At the end of a drone's boom one part must carry both fins and turn the fan's round jet into a flat one; lengths count aft from the boom's rear edge, and heights from the level of the chines at the boom's front end, 55 mm under the chines at its rear edge. The 100 mm exhaust pipe ends at 9 mm, z 65, rising 4.4 degrees, and the nozzle, 126 x 64 mm, lies at 195 mm, z 73. Each fin starts at x ±122, 19 mm, z 53 and hangs 36 degrees below level; from its leading edge a 12 mm spar follows at 42 mm, a six-pole plug at 72 mm and a 6 mm pin at 100 mm, spar and pin reach 48 mm inward, and an M4 screw from below locks the spar 34 mm inward. A fin carries 44 N at 240 mm out; 20 aircraft a year, no tools.

Angled sockets, a changing air passage and an outer skin in one piece call for printing, here in PA12 standing on its end. The sockets are then drilled to 12.1 and 6.1 mm, because the fins must fit without shake. A printed hole can err by 0.3 mm, so bores printed at these sizes could come out at 12.4 and 6.4 mm, where the drill finds nothing to cut and the fins are loose. They are therefore printed at 11.5 and 5.5 mm, which leaves the drill at least 0.3 mm in diameter.

A fin's load makes 44 x 0.264 = 11.6 N m about the middle of a socket 48 mm deep. At the socket's mouth the spar presses with about 6 x 11,600 / (12 x 48²) + 44 / (12 x 48) = 2.6 MPa, so nylon is strong enough. The sockets have 3 mm walls, and two webs, 1.6 mm thick, tie left to right so that the fins' loads do not bend the 1.2 mm skin.

The passage goes from 99 mm round to the flat nozzle, and its area falls only from 7,700 to 7,400 mm². A 14 mm spigot enters the boom for bonding, and a 10 mm socket takes the pipe. Each side also has a shallow recess above the fin.

The part in CadQuery (millimetres):

```python
"""Tail block. The end of the fuselage: spigot for the boom, nozzle, stubs and sockets for the fins.

y runs aft, and the boom's rear edge is at y = 1346; z is the height as in the brief.
"""

import math
import cadquery as cq

BOOM_WALL = 1.1
NYLON = 2
BOND = 0.2
CLEAR = {2.2: 2.6, 3: 3.4, 4: 4.5, 5: 5.5}  # clearance holes
CONNECTOR = (9, 22, 16)
LOCK_SEAT, TUBE_PLUG = 9.5, (8.9, 28)  # an M4 screw passes through a tube of each wing and fin, and a tapped plug in it
BOOM_SEAM = 675
TAIL_SEAM = 1346
TAIL_END = 1541
BOOM_ROWS = [(675, 167, 0, 141, 148, -59), (1027, 141, 29, 128, 125, -22), (1346, 119, 55, 112, 104, 12.5), (1541, 118, 70, 114, 100, 34)]  # y, chine x z, shoulder x, bilge x z
ROOF_Z, ROOF_FALL, ROOF_RISE, RIDGE_X = 122.5, 0.42, 0.01, 20
KEEL_Z, KEEL_RISE = -67, 0.11
TAIL_RECESS = (112, 1496, 64, 77)  # in each side, over the fin: floor x, from y, from and to z
NOZZLE, NOZZLE_Z = (126, 64), 73
FIN_ROOT, ANHEDRAL = (122, 1365, 53), 36
UNDERSIDE = 3  # slope of the flat rear underside
SHROUD = 6.5  # the skins end so far ahead of the hinge line
FIN = dict(span=505, lead=(0, 46), hinge=(133, 133), nose=6, flat=(40, 80))
FIN_SPAR, FIN_PIN, FIN_REACH = (12, 1.5, 305), (6, 70), 48
FIN_SPAR_Y, FIN_PIN_Y, FIN_WAY_Y = 42, 100, 72
FIN_STOCK = 0.5  # the sockets are printed so much narrower than spar and pin, then drilled to 12.1 and 6.1
FIN_LOCK_X = TUBE_PLUG[1] / 2 - FIN_REACH
TAIL_WAY = (92, 42)
FAN_Z = 22
FAN_LENGTH = 115
PIPE = (100, 0.5, 492)
PIPE_RISE = 4.4
OUTLET_LENGTH = 75
FIN_AT = cq.Location(FIN_ROOT, (0, 1, 0), ANHEDRAL)
FAN = cq.Location((0, BOOM_SEAM, FAN_Z), (1, 0, 0), -90)
PIPE_AT = FAN * cq.Location((0, 0, FAN_LENGTH), (1, 0, 0), PIPE_RISE) * cq.Location((0, 0, OUTLET_LENGTH))
FIN_LOCK = FIN_AT * cq.Location((FIN_LOCK_X, FIN_SPAR_Y, 0), (1, 0, 0), 180)
FIN_CONNECTOR = FIN_AT * cq.Location((0, FIN_WAY_Y, 0), (0, 1, 0), 90)
FIN_SOCKETS = [(FIN_AT * cq.Location((0, y, 0), (0, 1, 0), -90), d)
               for y, d in ((FIN_SPAR_Y, FIN_SPAR[0]), (FIN_PIN_Y, FIN_PIN[0]))]


def tan(degrees):
    return math.tan(math.radians(degrees))


def steps(a, b, pitch):
    count = max(round(abs(b - a) / pitch), 1)
    return [a + (b - a) * k / count for k in range(count + 1)]


def at(place):
    return cq.Workplane(cq.Plane(place))


def between(rows, y):
    """A row at y, on fair curves that pass through the given rows without overshoot and run on straight."""
    rates = [[(v - u) / (b[0] - a[0]) for u, v in zip(a, b)] for a, b in zip(rows, rows[1:])]
    slopes = [rates[0], *([2 * p * q / (p + q) if p * q > 0 else 0 for p, q in zip(a, b)] for a, b in zip(rates, rates[1:])), rates[-1]]
    if not rows[0][0] < y < rows[-1][0]:
        k = 0 if y <= rows[0][0] else -1
        return [v + s * (y - rows[k][0]) for v, s in zip(rows[k], slopes[k])][1:]
    k = max(i for i, r in enumerate(rows) if r[0] < y)
    h = rows[k + 1][0] - rows[k][0]
    t = (y - rows[k][0]) / h
    return [(1 + 2 * t) * (1 - t) ** 2 * a + t * (1 - t) ** 2 * h * p + t * t * (3 - 2 * t) * b + t * t * (t - 1) * h * q
            for a, b, p, q in zip(rows[k], rows[k + 1], slopes[k], slopes[k + 1])][1:]


def mirrored(corners):
    return [(-x, *rest) for x, *rest in corners[::-1]]


def roof_z(x, y):
    return ROOF_Z - ROOF_FALL * x + ROOF_RISE * (y - BOOM_SEAM)


def boom_half_section(y):
    cx, cz, sx, bx, bz = between(BOOM_ROWS, y)
    return [(0, KEEL_Z + KEEL_RISE * (y - BOOM_SEAM), 4), (bx, bz, 7), (cx, cz, 3), (sx, roof_z(sx, y), 9), (RIDGE_X, roof_z(RIDGE_X, y), 9), (0, roof_z(RIDGE_X, y) + 1, 4)]


def boom_section(y):
    side = boom_half_section(y)
    return side + mirrored(side[1:-1])


def inset(corners, wall):
    """The corners moved inward by wall."""
    points, out = [cq.Vector(c[0], c[1]) for c in corners], []
    for k, p in enumerate(points):
        before, after = p - points[k - 1], points[(k + 1) % len(points)] - p
        a, b = before.normalized(), after.normalized()
        turn = a.cross(b).z
        rounding = min(corners[k][2], 0.45 * before.Length, 0.45 * after.Length)
        out.append((p + cq.Vector(-a.y - b.y, a.x + b.x) * (wall / (1 + a.dot(b))), max(rounding - wall * turn / (1 + a.dot(b)), 0.4)))
    return out


def contour(corners, wall=0.0):
    """The section as runs of control points: two for a flat, three for a rounded corner."""
    moved, bends = inset(corners, wall), []
    for k, (p, r) in enumerate(moved):
        ends = [p + (q - p).normalized() * min(r, 0.48 * (q - p).Length) for q in (moved[k - 1][0], moved[(k + 1) % len(moved)][0])]
        bends.append([ends[0], p, ends[1]])
    runs = []
    for bend, following in zip(bends, bends[1:] + bends[:1]):
        runs += [bend, [bend[-1], following[0]]]
    return runs


def wire_on(plane, runs):
    lifted = [[plane.toWorldCoords(p) for p in run] for run in runs]
    return cq.Wire.assembleEdges([cq.Edge.makeLine(*run) if len(run) == 2 else cq.Edge.makeBezier(run) for run in lifted])


def body(start, end, wall=0.0, pitch=25):
    """The solid inside the boom's sections from start to end, less wall."""
    wires = [wire_on(cq.Plane.named("XZ", (0, y, 0)), contour(boom_section(y), wall)) for y in steps(start, end, pitch)]
    return cq.Workplane(obj=cq.Solid.makeLoft(wires).clean())


def at_span(panel, key, x):
    root, tip = panel[key]
    return root + (tip - root) * x / panel["span"]


def foil(panel, x, side):
    """The upper (side 1) or lower (-1) face of the aerofoil at span x, from the leading edge to short of the hinge line."""
    lead, hinge, flat = (at_span(panel, key, x) for key in ("lead", "hinge", "flat"))
    slope = tan(UNDERSIDE)
    height = lambda y: panel["nose"] + (hinge - y) * slope
    crest = flat - 6
    top = height(flat) + 3 * slope
    third = (flat - crest) / 3
    runs = [[(lead, 0), (lead, 0.5 * top), (lead + 0.42 * (crest - lead), top), (crest, top)],
            [(crest, top), (crest + third, top), (flat - third, height(flat - third)), (flat, height(flat))],
            [(flat, height(flat)), (hinge - SHROUD, height(hinge - SHROUD))]]
    return [[(y, side * z) for y, z in run] for run in runs]


def aerofoil(panel, x):
    upper, lower = foil(panel, x, 1), foil(panel, x, -1)
    return [*upper, [upper[-1][-1], lower[-1][-1]], *(run[::-1] for run in lower[::-1])]


def panel_core(panel, start, end):
    wires = [wire_on(cq.Plane.named("YZ", (x, 0, 0)), aerofoil(panel, x)) for x in (start, end)]
    return cq.Solid.makeLoft(wires, True).clean()


def rounded(width, height, radius):
    return cq.Sketch().rect(width, height).vertices().fillet(radius)


wall, spigot, bore = 1.2, 14, PIPE[0] - 2 * PIPE[1]
outside = body(TAIL_SEAM, TAIL_END, 0, 50)
stubs = cq.Workplane(obj=panel_core(FIN, -22, -BOND).moved(FIN_AT)).mirror("YZ", union=True)
pipe_end = PIPE_AT * cq.Location((0, 0, PIPE[2] + 3))
nozzle_exit = cq.Location((0, TAIL_END, NOZZLE_Z), (1, 0, 0), -90)
floor, front, low, high = TAIL_RECESS
recess = (20, 2 * (TAIL_END - front), high - low)
recesses = cq.Workplane("XY", origin=(0, TAIL_END, (low + high) / 2)).pushPoints([(floor + 10, 0), (-floor - 10, 0)])

sockets = at(FIN_LOCK).circle(5).extrude(80)
sockets = sockets.union(at(FIN_CONNECTOR).box(CONNECTOR[0] + 4, CONNECTOR[1] + 4, 2 * CONNECTOR[2] - 2))
for place, d in FIN_SOCKETS:
    sockets = sockets.union(at(place).circle(d / 2 + 3).extrude(FIN_REACH + 8))
webs = (
    cq.Workplane("XY", origin=(0, FIN_ROOT[1], 70))
    .pushPoints([(0, FIN_SPAR_Y), (0, FIN_PIN_Y)])
    .box(260, 1.6, 140)  # webs tie the two fins together
)
sockets = (
    sockets.mirror("YZ", union=True)
    .union(webs)
    .union(recesses.box(*[size + 2 * wall for size in recess], combine=False))
    .intersect(body(TAIL_SEAM, TAIL_END - wall / 2, wall / 2, 50))
)

block = (
    outside.union(stubs)
    .union(body(TAIL_SEAM - spigot, TAIL_SEAM + 1, BOOM_WALL + BOND / 2))
    .cut(body(TAIL_SEAM + 4, TAIL_END - NYLON, wall, 50))
    .cut(body(TAIL_SEAM - spigot - 1, TAIL_SEAM + 5, BOOM_WALL + 2 * wall))
    .union(sockets)
)

# nozzle, from the round pipe to the flat exit
nozzle, duct = [
    cq.Workplane("XY")
    .placeSketch(
        rounded(bore + 2 * grow, bore + 2 * grow, bore / 2 + grow - 0.5).moved(pipe_end),
        rounded(NOZZLE[0] + 2 * grow, NOZZLE[1] + 2 * grow, NOZZLE[1] / 2 + grow - 4).moved(nozzle_exit),
    )
    .loft(ruled=True)
    for grow in (wall, 0)
]
block = block.union(nozzle).cut(duct)

# seat for the pipe
seat = PIPE_AT * cq.Location((0, 0, PIPE[2] - 10))
block = (
    block.union(at(seat).circle(PIPE[0] / 2 + BOND + wall).extrude(14))
    .cut(at(seat).circle(PIPE[0] / 2 + BOND / 2).extrude(10 + BOND))
    .cut(at(seat).circle(bore / 2 - 0.5).extrude(14))
)

block = block.cut(recesses.box(*recess, combine=False))
for y in (FIN_SPAR_Y, FIN_PIN_Y):
    block = block.cut(
        cq.Workplane("XZ", origin=(0, FIN_ROOT[1] + y, 0))
        .pushPoints([TAIL_WAY, (-TAIL_WAY[0], TAIL_WAY[1])])
        .circle(9)
        .extrude(2, both=True)
    )

# connectors, spar and pin holes, and lock screws of the fins
holes = at(FIN_CONNECTOR).box(CONNECTOR[0] + BOND, CONNECTOR[1] + BOND, 2 * CONNECTOR[2] + 2)
for place, d in FIN_SOCKETS:
    holes = holes.union(at(place).circle((d - FIN_STOCK) / 2).extrude(FIN_REACH + 5))
    holes = holes.union(cq.Workplane(obj=cq.Solid.makeCone(d / 2 + 1, d / 2, 1).moved(place)))
holes = holes.union(at(FIN_LOCK).circle(CLEAR[4] / 2).extrude(LOCK_SEAT + 0.5, both=True))
holes = holes.union(at(FIN_LOCK * cq.Location((0, 0, LOCK_SEAT))).circle(3.75).extrude(70))
block = block.cut(holes.mirror("YZ", union=True))

result = block
```
